- Job: houses a satellite antenna on top of an unmanned aircraft's pod, with a clear view of the sky.
- Datum: the pod's crown on the plinth's vertical axis. The crown climbs forwards by about 1 in 10 and is nearly flat across.
- Antenna: 25 × 25 × 5 mm, 12 g, level and centred on the axis. It must not touch the pod.
- Its lead enters the pod through a 6 mm hole, 14 mm to the right of the axis.
- Room: 60 mm ahead of and behind the axis, before other covers begin; at most 15 mm above the datum.
- Airflow of 25 m/s, rain, sun. No other load.
- 80 a year.

The antenna must see through its cover, so metal is out and I want a thin plastic lid. I sinter the plinth in PA12 and paint it; 80 a year would not pay for a mould, and the underside has to follow a curved pod anyway.

It is a round cap of 62 mm with a level top. The lid is 1.2 mm thick and the antenna sits against its underside. The top stands about 9 mm above the crown on the axis. Less 1.2 for the lid and 5 for the antenna, that leaves about 2 mm under the antenna at its front edge, where the pod climbs towards it.

The side wall is 3 mm thick, which gives the glue a broad ring on the pod. The ring is cut to the pod's own surface with 0.1 mm for adhesive, so the cap is lower in front than behind. Its 56 mm bore covers the lead's hole. The top edge is rounded by 1 mm.

The part in build123d (millimetres):

```python
"""Antenna plinth, in the aircraft's frame: x to the right, y forward, z up from the floor. The pod's crown on the plinth's axis lies at about (0, 198, 491.7)."""

import math
from bisect import bisect
from functools import cache
from itertools import accumulate
from build123d import *

GLUE = 0.1  # bond line
PRINT_WALL = 1.2
FIREWALL_Y = -315
NOSE_Y = 806
POD_ROWS = ((-345, 296, 447, 99, 3.4), (FIREWALL_Y, 283, 459, 106, 3.4), (-235, 257, 483, 118, 3.4), (-170, 256, 489, 121, 3.4), (-50, 254, 481, 123, 3.4), (150, 250, 488, 128, 3.2),
            (290, 247, 503, 138, 2.8), (420, 245, 527, 149, 2.4), (540, 245, 525, 150, 2.3), (660, 255, 490, 130, 2.2), (740, 283, 449, 93, 2.1), (785, 314, 408, 54, 2), (NOSE_Y, 332, 390, 32, 2))
PLINTH_Y, PLINTH_D, PLINTH_Z = 198, 62, 501
HIGH = (Align.CENTER, Align.CENTER, Align.MAX)


def section(x, y0, y1, z0, z1, n, mid, slope, side):
    """The outline across X at x: y0 to y1 wide at height mid, z0 to z1 high. n: 2 an ellipse, 3 full, 6 nearly square; (above, below) if they differ. Both halves lean in from mid by slope, the draft."""
    y, half, edges = (y0 + y1) / 2, (y1 - y0) / 2, []
    for high, power in zip((z1 - mid, z0 - mid), n if isinstance(n, tuple) else (n, n)):
        if abs(high) < 1e-6:
            edges.append(Edge.make_line((x, y1, mid), (x, y0, mid)))
            continue
        lean = min(slope * abs(high), 0.6 * half)
        turns = [k * math.pi / 400 for k in range(401)]
        rise = [abs(math.sin(t)) ** (2 / power) if 0 < k < 400 else 0 for k, t in enumerate(turns)]
        fine = [Vector(x, y + (half - lean * r) * math.copysign(abs(math.cos(t)) ** (2 / power), math.cos(t)), mid + high * r) for t, r in zip(turns, rise)]
        run = [0, *accumulate((b - a).length for a, b in zip(fine, fine[1:]))]
        spots = [(bisect(run, s := run[-1] * k / 12) - 1, s) for k in range(1, 12)]
        points = [fine[0], *(fine[i] + (fine[i + 1] - fine[i]) * ((s - run[i]) / (run[i + 1] - run[i])) for i, s in spots), fine[-1]]
        ways = [Vector(0, -lean, way * high).normalized() * (run[-1] / 12) for way in (1, -1)]
        edges.append(Edge.make_spline(points, ways, parameters=list(range(13)), scale=False))
    return Wire([edges[side < 0], Edge.make_line((x, y0, mid), (x, y1, mid))] if side else edges)


def rounded(s, depth, how):
    """Rows that close the end s over depth: a "dome", a barrel about "y" or "z" (which narrows at its tip, for draft), or "flat" with an edge of that radius."""
    x, y0, y1, z0, z1, n, mid = s
    y, out = (y0 + y1) / 2, []
    for f in (0.12, 0.2, 0.3, 0.4, 0.5, 0.6, 0.7, 0.8, 0.87, 0.93, 0.97, 0.99, 1):
        fy, fz = {"dome": (f, f), "y": (1, f), "z": (f, 1 - (1 - f) ** 4 * 1.3), "flat": (1, 1)}[how]
        edge = abs(depth) * (1 - f) * (how == "flat")
        out.append((x + depth * (1 - math.sqrt(1 - f * f)), y + (y0 - y) * fy + edge, y + (y1 - y) * fy - edge, mid + (z0 - mid) * fz + edge, mid + (z1 - mid) * fz - edge, n, mid))
    return out


def even(rows):
    """Rows at even steps, on curves that pass through the given ones and never overshoot them: a loft through uneven sections bulges."""
    flat = [(*r[:5], *(r[5] if isinstance(r[5], tuple) else (r[5], r[5])), r[6]) for r in rows]
    steps = [math.hypot(b[0] - a[0], max(abs(v - u) for u, v in zip(a[1:5], b[1:5]))) for a, b in zip(flat, flat[1:])]
    rates = [[(v - u) / h for u, v in zip(a, b)] for a, b, h in zip(flat, flat[1:], steps)]
    slopes = [rates[0], *([2 * p * q / (p + q) if p * q > 0 else 0 for p, q in zip(a, b)] for a, b in zip(rates, rates[1:])), rates[-1]]
    out, count = [], min(max(round(sum(steps) / 15), 20), 40)
    for i in range(count):
        s, k = i * sum(steps) / (count - 1), 0
        while k < len(steps) - 1 and s > steps[k]:
            s, k = s - steps[k], k + 1
        t, h = s / steps[k], steps[k]
        r = [(1 + 2 * t) * (1 - t) ** 2 * a + t * (1 - t) ** 2 * h * p + t * t * (3 - 2 * t) * b + t * t * (t - 1) * h * q for a, b, p, q in zip(flat[k], flat[k + 1], slopes[k], slopes[k + 1])]
        out.append((*r[:5], (r[5], r[6]), r[7]))
    return out


def laid(rows, wall, start, end, past):
    rows = [(*r[:5], r[5] if len(r) > 5 else 2.5, r[6] if len(r) > 6 else (r[3] + r[4]) / 2) for r in rows]
    if wall:
        slope = lambda k, i: (rows[min(k + 1, len(rows) - 1)][i] - rows[max(k - 1, 0)][i]) / (rows[min(k + 1, len(rows) - 1)][0] - rows[max(k - 1, 0)][0])
        rows = [(r[0], *(r[i] + wall * math.hypot(1, slope(k, i)) * (1 if i % 2 else -1) for i in range(1, 5)), *r[5:]) for k, r in enumerate(rows)]
    for way, how in ((1, start), (-1, end)):
        first, rest = (rows[0], rows[1:]) if way > 0 else (rows[-1], rows[-2::-1])
        first = (first[0] + way * (wall if how else -past * bool(wall)), *first[1:])
        rows = ((rounded(first, way * max(how[0] - wall, 1), how[1]) if how else [first]) + rest)[::way]
    return even(rows)


def body(rows, wall=0.0, start=None, end=None, side=0, past=1.0, draft=1.5, at=Plane.XY):
    """A smooth solid along X through rows (x, y0, y1, z0, z1, n, mid); n and mid may be left off; mid = z0 (a flat bottom) is for solid bodies with square or dome ends only.
    start, end: (depth, "dome", "y", "z" or "flat") closes that end inside the first or last x, round or with an edge radius, and the next row lies further in than depth; None cuts it square and leaves it open.
    With wall: the room inside, which runs past an open end. side: 1 or -1 gives only what lies above or below mid; a room then reaches 1 past it, so that a half shell is the one less the other. at: where X, Y and Z lie."""
    rows = [(*r[:6], r[6] - side * bool(wall)) for r in laid(rows, wall, start, end, past)]
    near = [(rows[max(k - 1, 0)], rows[min(k + 1, len(rows) - 1)]) for k in range(len(rows))]
    steep = [min(math.hypot(1, max(abs(b[1] - a[1]), abs(b[2] - a[2])) / (b[0] - a[0])), 4) for a, b in near]
    return Solid.make_loft([at * section(*r, math.tan(math.radians(draft)) * s, side) for r, s in zip(rows, steep)])


POD_PLANE = Plane((0, 0, 0), x_dir=(0, 1, 0), z_dir=(1, 0, 0))  # the halves part on it


@cache
def pod_body(wall=0.0, side=0):
    """The pod's outside, or the room inside that wall; side=1 gives its right half."""
    return body([(y, low, high, -w, w, n, 0) for y, low, high, w, n in POD_ROWS], wall, end=(8, "dome"), side=side, draft=2, at=POD_PLANE)


with BuildPart() as plinth:
    with Locations((0, PLINTH_Y, PLINTH_Z)):
        Cylinder(PLINTH_D / 2, 30, align=HIGH)
    fillet(plinth.edges().sort_by(Axis.Z)[-1], 1)
    with Locations((0, PLINTH_Y, PLINTH_Z - PRINT_WALL)):
        Cylinder(PLINTH_D / 2 - 3, 30, align=HIGH, mode=Mode.SUBTRACT)
    add(pod_body().moved(Location((0, 0, GLUE))), mode=Mode.SUBTRACT)

result = plinth.part
```
